Each planet of a small reduction stage turns at 1600 rpm on a needle bearing that runs directly on this pin and needs an 8 mm raceway. The pin is carried at one end only, in a reamed 7 H7 hole, with a 0.2 mm lead-in at its mouth, through a 5 mm carrier; from the carrier's face outward, planet, two 0.5 mm thrust washers and end play take 11.2 mm, and a fixed wall stands at 13.5 mm. The planet's middle is 5.6 mm from the face and pushes sideways with 352 N at peak torque. It lives in grease, nothing may work loose, and 2400 are wanted each year.

Needles without an inner ring need a hard, ground track, so the pin is 100Cr6, turned in one chucking, hardened through, and ground on raceway and shank.

The free end carries a 12 x 1.5 mm head that keeps washers and planet on. It ends 12.7 mm from the carrier, 0.8 mm short of the wall. The raceway, with the relief groove at its head end, is exactly 11.2 mm long, and its step down to the shank stops the pin on the carrier's face, so pressing it home sets the end play. The hole's lead-in clears the small radius that grinding leaves at this step. At the head nothing would: no wheel can grind a sharp corner, and a radius there would hold the washer off the head and eat into the 0.2 mm of end play. So the wheel runs out in a relief groove, right against the head, 0.4 mm wide and 7.8 mm in diameter. The 0.5 mm washer is too thick to drop into it, and keeps the needles clear of it.

With support at one end only, the fit has to resist rocking. The shank is 7.035 mm in the 7 mm hole, over nearly all of the 5 mm. Bending at the face is 352 x 5.6 = 1970 N mm. On the 7 mm section, 34 mm³, that is 58 MPa, low for this steel. A 0.4 mm chamfer starts the shank in its hole.

The part in OpenSCAD (millimetres):

```openscad
// Input pin: z = 0 is the free end of its head, and the carrier's face lies at z = 12.7.
//
// Stations (_AT) run the same way, but from the motor's mounting face.

$fn = 96;

PIN_FIT = 0.035;  // u6 in H7, as an input pin is held at one end only
INPUT_NEEDLES = [8, 12, 10];
INPUT_WASHER = [8, 14, 0.5];
WIDTH_1 = 10;
END_PLAY = 0.1;  // on each side of a planet
SIDE_ROOM = INPUT_WASHER[2] + END_PLAY;
SUN_1_AT = 32;
FIXED_RING_W = 11;
CARRIER_AT = SUN_1_AT + FIXED_RING_W;
CARRIER_T = 5;
PLANET_1_AT = CARRIER_AT - SIDE_ROOM - WIDTH_1;
PIN_HEAD_D = 12;
PIN_HEAD_T = 1.5;
PIN_HEAD_EDGE = 0.3;
PIN_SHANK_D = 7;
PIN_RELIEF_D = 7.8;  // the grinding wheel runs out in this groove; narrower than the washer that lies over it
PIN_RELIEF_W = 0.4;
PIN_1_AT = PLANET_1_AT - SIDE_ROOM - PIN_HEAD_T;
PIN_1_L = CARRIER_AT + CARRIER_T - PIN_1_AT;
PIN_SHANK_EDGE = 0.4;

// The (radius, z) outline of the turned pin.
module input_pin_section() {
    head_r = PIN_HEAD_D / 2;
    relief_r = PIN_RELIEF_D / 2;
    needle_r = INPUT_NEEDLES[0] / 2;
    shank_r = (PIN_SHANK_D + PIN_FIT) / 2;

    polygon([
        [0, 0],
        [head_r - PIN_HEAD_EDGE, 0],
        [head_r, PIN_HEAD_EDGE],
        [head_r, PIN_HEAD_T],
        [relief_r, PIN_HEAD_T],
        [relief_r, PIN_HEAD_T + PIN_RELIEF_W],
        [needle_r, PIN_HEAD_T + PIN_RELIEF_W],
        [needle_r, PIN_1_L - CARRIER_T],
        [shank_r, PIN_1_L - CARRIER_T],
        [shank_r, PIN_1_L - PIN_SHANK_EDGE],
        [shank_r - PIN_SHANK_EDGE, PIN_1_L],
        [0, PIN_1_L]
    ]);
}

module pin() {
    rotate_extrude() input_pin_section();
}

pin();
```
